- Top half of the hull of a 59 g toy quadcopter. It closes the hull, holds the motors' upper ends and lets warm air out.
- Datum: ground under the centre, z up, nose −y, mm.
- Lower shell: meets it at z 23.5 on an X-shaped rim. Waists lie 22.7 from the centre; arms are 16.4 wide at 32 out, 10.4 at 54, 15 at 64.6, and end at 72.6.
- Screws: 1.4 x 5 from below, heads seated at z 22.5, 37.5 out along each arm but 35 at rear right. Over each, the lower shell has a socket that centres the upper shell's boss: 3.4 across at z 23.5, in a rim 5 across that stands to z 24.3.
- Motors: four, 8 across, at (±45, ±45), tops at z 33.9, with a 3 mm nose and a shaft above; 0.26 N upward each.
- Propellers: 70 across; stay below z 36 under them.
- Board wires reach z 31.
- Door catch: 10 wide, hooks behind the front rim.
- Optional guards: two curved tongues round each motor, radius 5.3, outboard side, foot at z 27.3.
- Wet use, falls on grass; 100,000 yearly.

The shell is moulded in ABS with a 1 mm wall, light but tough enough for a toy that falls. I keep every feature open along z, so the mould needs no slides.

A collar rises round each motor. Its bore narrows from 8.7 mm at its foot to 7.9 mm at the lip, so the 8 mm can enters freely and is gripped near its top. A lip with a 6 mm mouth, 0.2 mm above the can, keeps the motor in while its nose and shaft pass. The collar's wall is 0.9 mm. Two windows, 1.5 mm wide at the top, open its sides.

Warm air leaves by four 1 mm slots on each side of each arm, 32 in all. A ring at the collar's foot has two grooves, 0.9 mm deep, for the guard's tongues.

The four screw bosses are 3.2 mm across with pilots of about 1.1 mm, and each screw reaches 4 mm into its boss. The plain front rim serves as the door's catch.

CAD program (FreeCAD, mm):

```python
"""Upper shell."""

import math
import FreeCAD as App
import Part
from FreeCAD import Vector

SPACING = 90  # motor to motor
POD = SPACING / math.sqrt(2)  # centre to a motor
ARMS = (45, 135, 225, 315)  # rear left, rear right, front right, front left
SEAM = 23.5  # height at which the shells meet
WALL = 1.0
DRAFT = 1.0
WAIST = 22.7  # centre to the rim between two arms
WAIST_REACH = 5.2  # how flat the rim runs there
APEX_X = 8.3  # the ridges cross left of the centre
RIM = ((32, 8.2), (54, 5.2), (64.6, 7.5), (72.6, 0))
DOME = ((27.5, 32.7, 0.46, 0.66, 0.24, 0.94), (54, 28.4, 0, 0.6, 0.38, 0.97), (POD, 27.3, 0, 0.65, 0.25, 1), (POD, 27.3, 0, 0.65, 0.25, 1))
DOME_TOP = (APEX_X, 36.5, 0.07, 0.68, 0.58)
RIDGES = ((0, 1.4, 0.55), (1, 0.7, 0.35))  # first arm, width, height
VENT_W, VENT_PITCH, VENT_LEAN = 1.0, 2.5, 10
UPPER_VENTS = (22.6, 26, (31.4, 31.1, 30.7, 30.1))  # first slot along the arm, height of the sills, of each slot's far end
MOTOR_TOP, END_PLAY = 33.9, 0.2  # the can stands on ledges in the lower shell, this far under the collar's lip
COLLAR_D = 9.7  # 9.1 would leave too thin a wall round the can
COLLAR_TOP, COLLAR_BORE, COLLAR_MOUTH = 35.1, 7.9, 6
WINDOW_W, WINDOW_TOP = 1.5, 33.2
RING_D, RING_TOP, GROOVE_W, GROOVE_DEEP = 13, 28.2, 0.8, 0.9  # seat of the optional guard
BLEND_R, BLEND_ARC = 1.2, 140  # the arm flows up into the collar's inboard side
PILOT = 1.1
BOSS_D = 3.2
PILOT_DEEP = 5
ARM_SCREWS = (37.5, 35, 37.5, 37.5)  # along each arm; the odd one lets the upper shell seat one way only
UP = Vector(0, 0, 1)


def on_arm(angle, along, across=0.0):
    return App.Rotation(UP, angle).multVec(Vector(along, across, 0))


def pods():
    return [App.Placement(on_arm(angle, POD), App.Rotation(UP, angle)) for angle in ARMS]


def arm_screws():
    return [(p.x, p.y) for p in (on_arm(angle, along) for angle, along in zip(ARMS, ARM_SCREWS))]


def post(d, z0, z1, at=(0, 0), draft=DRAFT):
    """A round boss or pin, d across at its free end z1, which grows toward its root z0."""
    low, high = sorted((z0, z1))
    radius = {z1: d / 2, z0: d / 2 + (high - low) * math.tan(math.radians(draft))}
    return Part.makeCone(radius[low], radius[high], high - low, Vector(at[0], at[1], low))


def polygon(points):
    return Part.makePolygon(points + points[:1])


def enclose(faces):
    """The solid within a closed set of faces."""
    skin = Part.makeCompound(faces)
    skin.sewShape()
    return Part.makeSolid(skin)


def wedge(*levels):
    """A tapered block through rectangles (z, x0, x1, y0, y1)."""
    rings = [[Vector(x0, y0, z), Vector(x1, y0, z), Vector(x1, y1, z), Vector(x0, y1, z)] for z, x0, x1, y0, y1 in levels]
    sides = [[a[k - 1], a[k], b[k], b[k - 1]] for a, b in zip(rings, rings[1:]) for k in range(4)]
    return enclose([Part.Face(polygon(corners)) for corners in (rings[0], *sides, rings[-1])])


def bezier_edge(poles):
    curve = Part.BezierCurve()
    curve.setPoles(poles)
    return curve.toShape()


def bezier_face(net):
    surface = Part.BezierSurface()
    surface.increase(3, 3)
    for i, row in enumerate(net, 1):
        for j, pole in enumerate(row, 1):
            surface.setPole(i, j, pole)
    return surface.toShape()


def half_arm(inset, angle, hand):
    """Control nets of the four patches of skin on one side of an arm, from the waist to the tip of the pod."""
    top_x, top_z, fall, upright, crown = DOME_TOP
    along, across = on_arm(angle, 1), on_arm(angle, 0, hand)
    top = Vector(top_x, 0, top_z - inset)

    def flank(rim, crest, share):
        rise = share * (crest.z - SEAM)
        return rim + UP * rise + Vector(crest.x - rim.x, crest.y - rim.y, 0).normalize() * (rise * 0.05)

    def crest_start(arm):
        way = (on_arm(arm, DOME[0][0]) + Vector(top_x * (DOME[0][2] - 1), 0, 0)) / 3
        return way - UP * (fall * way.Length)

    sections = []
    for (u, v), (crest_u, crest_z, skew, steep, inward, high) in zip(RIM, DOME):
        rim = (along * u + across * (v - inset * 1.03) if v else along * (u - inset)) + UP * SEAM
        crest = along * crest_u + Vector(top_x * skew, 0, crest_z - inset * 1.04)
        shoulder = rim + (crest - rim) * inward + UP * ((crest.z - SEAM) * (high - inward))
        sections.append([rim, flank(rim, crest, steep), shoulder, crest])
    root, neck, bulge, tip = sections

    # The waist is shared with the next arm, and the skin runs through it without a crease
    ours, theirs = crest_start(angle), crest_start(angle + 90 * hand)
    rim = (along + across).normalize() * (WAIST - inset) + UP * SEAM
    onward = (along - across).normalize() * WAIST_REACH
    share = (ours + theirs).Length / 2 / (crown * math.hypot(rim.x - top.x, rim.y))
    waist = [rim, flank(rim, Vector(0, 0, top.z), upright), top + (ours + theirs) / 2 / share, top]
    leave = [onward, onward - (waist[1] - waist[0]) * (share / 3), (onward + (ours - theirs) / 2) / 2 - (waist[2] - waist[1]) * (share * 2 / 3), ours]

    steps = (21, RIM[1][0] - RIM[0][0], RIM[2][0] - RIM[1][0])
    columns = []
    for w, go, r, n, b, t in zip(waist, leave, root, neck, bulge, tip):
        before, after = (r - w).dot(across) / steps[0], (n - r).dot(across) / steps[1]
        at_root, at_neck = (n - w) / (steps[0] + steps[1]), (b - r) / (steps[1] + steps[2])
        at_root = at_root + across * ((2 * before * after / (before + after) if before * after > 1e-9 else 0) - at_root.dot(across))
        at_neck = at_neck - across * at_neck.dot(across)
        at_bulge, at_tip = along * ((t - b).dot(along) * 0.55), across * (b.dot(across) * 0.55)
        columns.append([w, w + go, r - at_root * (steps[0] / 3), r, r + at_root * (steps[1] / 3), n - at_neck * (steps[1] / 3),
                        n, n + at_neck * (steps[2] / 3), b - at_bulge, b, b + at_bulge, t + at_tip, t])
    grid = [list(row) for row in zip(*columns)]
    return [grid[k:k + 4] for k in range(0, 12, 3)]


def hull(inset=0.0):
    """The X-shaped body above the seam, inset from its skin."""
    nets = [net for angle in ARMS for hand in (1, -1) for net in half_arm(inset, angle, hand)]
    rim = Part.Wire(Part.sortEdges([bezier_edge([row[0] for row in net]) for net in nets])[0])
    return enclose([Part.Face(rim)] + [bezier_face(net) for net in nets])


def ridge(arm, width, height):
    """The raised band from one pod over the dome to the opposite one."""
    def spot(edge, t):
        return edge.valueAt(edge.getParameterByLength(t * edge.Length))

    crests = [[bezier_edge([row[3] for row in net]) for net in half_arm(0, ARMS[k], 1)[:2]] for k in (arm, arm + 2)]
    spots = [[spot(crest[0], t) for t in (0.25, 0.5, 0.75, 1)] + [spot(crest[1], t) for t in (0.25, 0.5, 0.75, 0.96)] for crest in crests]
    across, line = on_arm(ARMS[arm], 0, 1), spots[0][::-1] + [spot(crests[0][0], 0)] + spots[1]
    outline = ((-width / 2 - 0.6, -0.8), (-width / 2, height), (width / 2, height), (width / 2 + 0.6, -0.8))
    slim = [1 - 0.5 * (math.hypot(p.x, p.y) / RIM[1][0]) ** 2 for p in line]
    sections = [polygon([p + across * (v * f) + UP * (z * f if z > 0 else z) for v, z in outline]) for p, f in zip(line, slim)]
    return Part.makeLoft(sections, True, False, False, 8)


def vents(body):
    """The blades of steel that form the vent slots on every side of every arm."""
    first, sill, ends = UPPER_VENTS
    blades = []
    for angle in ARMS:
        for hand in (1, -1):
            for k, end in enumerate(ends):
                turn = angle + hand * (90 + VENT_LEAN)
                way = on_arm(turn, 1)
                start = on_arm(angle, first + k * VENT_PITCH, hand * 10)
                level = start + UP * end
                inside = Part.makeLine(level - way * 40, level + way * 40).common(body)
                skin = min((v.Point for v in inside.Vertexes), key=lambda p: (p - start).Length)
                back, rise = (skin - start).dot(way), end + 2 - sill
                flare = rise * math.tan(math.radians(2))
                blade = wedge((sill, back + flare, 5, -VENT_W / 2, VENT_W / 2), (sill + rise, back - flare / 2, 5 + flare, -VENT_W / 2 - flare / 2, VENT_W / 2 + flare / 2))
                blade.Placement = App.Placement(start, App.Rotation(UP, turn))
                blades.append(blade)
    return blades


def collar_windows():
    """Blades that rise from inside through the ring and open each side of a collar."""
    blade = wedge((SEAM - 1, 3.2, 6.0, -WINDOW_W / 2 - 0.57, WINDOW_W / 2 + 0.57), (WINDOW_TOP, 3.5, 5.1, -WINDOW_W / 2, WINDOW_W / 2))
    return [blade.transformed((pod * App.Placement(Vector(), App.Rotation(UP, turn))).toMatrix()) for pod in pods() for turn in (90, -90)]


def collar():
    ring = post(RING_D, SEAM + 1.2, RING_TOP, draft=1.5)
    ring = ring.makeFillet(0.25, [e for e in ring.Edges if e.BoundBox.ZMin > RING_TOP - 0.1])
    ring = ring.rotated(Vector(), UP, 180)  # its seam line faces the arm
    profile = polygon([Vector(x, 0, z) for x, z in (
        (4.6, RING_TOP - GROOVE_DEEP), (COLLAR_D / 2 + GROOVE_W, RING_TOP - GROOVE_DEEP),
        (COLLAR_D / 2 + GROOVE_W + 0.1, RING_TOP + 1), (4.6, RING_TOP + 1))])
    groove = Part.Face(profile).revolve(Vector(), UP, 52)
    ring = ring.cut([groove.rotated(Vector(), UP, 14), groove.rotated(Vector(), UP, -66)])

    tube = post(COLLAR_D, SEAM + 2, COLLAR_TOP, draft=0.6)
    tube = tube.makeFillet(0.5, [e for e in tube.Edges if e.BoundBox.ZMin > COLLAR_TOP - 0.1])

    x, z, reach = COLLAR_D / 2 + BLEND_R, RING_TOP + BLEND_R + 0.03, BLEND_R + 0.2
    corner = [Vector(x - BLEND_R, 0, z), Vector(x - reach, 0, z), Vector(x - reach, 0, z - reach), Vector(x, 0, z - reach), Vector(x, 0, z - BLEND_R)]
    middle = Vector(x - BLEND_R / math.sqrt(2), 0, z - BLEND_R / math.sqrt(2))
    hollow = Part.Arc(corner[-1], middle, corner[0]).toShape()
    blend = Part.Face(Part.Wire(Part.makePolygon(corner).Edges + [hollow])).revolve(Vector(), UP, BLEND_ARC)
    blend = blend.rotated(Vector(), UP, 180 - BLEND_ARC / 2)
    return ring.fuse(tube).fuse(blend).removeSplitter()


def collar_bore():
    lip = MOTOR_TOP + END_PLAY
    profile = polygon([Vector(x, 0, z) for x, z in (
        (0, SEAM - 1), (COLLAR_BORE / 2 + 0.5, SEAM - 1), (COLLAR_BORE / 2 + 0.4, 26.6), (COLLAR_BORE / 2 + 0.08, 27.4), (COLLAR_BORE / 2, lip),
        (COLLAR_MOUTH / 2, lip), (COLLAR_MOUTH / 2 - 0.05, COLLAR_TOP + 1), (0, COLLAR_TOP + 1))])
    bore = Part.Face(profile).revolve(Vector(), UP, 360)
    return bore.rotated(Vector(), UP, 90)  # its seam line falls in a window


def make_upper_shell():
    body = hull()
    shell = body
    for band in RIDGES:
        shell = shell.fuse(ridge(*band))
    seat, bore = collar(), collar_bore()
    shell = shell.multiFuse([seat.transformed(pod.toMatrix()) for pod in pods()])
    shell = shell.cut(hull(WALL))
    shell = shell.cut([bore.transformed(pod.toMatrix()) for pod in pods()])
    shell = shell.cut(collar_windows() + vents(body))
    within = hull(WALL / 2)
    shell = shell.multiFuse([post(BOSS_D, 32, SEAM, at).common(within) for at in arm_screws()]).removeSplitter()
    return shell.cut([post(PILOT - 0.05, SEAM - 0.5, SEAM + PILOT_DEEP + 1, at, 0.6) for at in arm_screws()])


result = make_upper_shell()
Part.show(result)
```
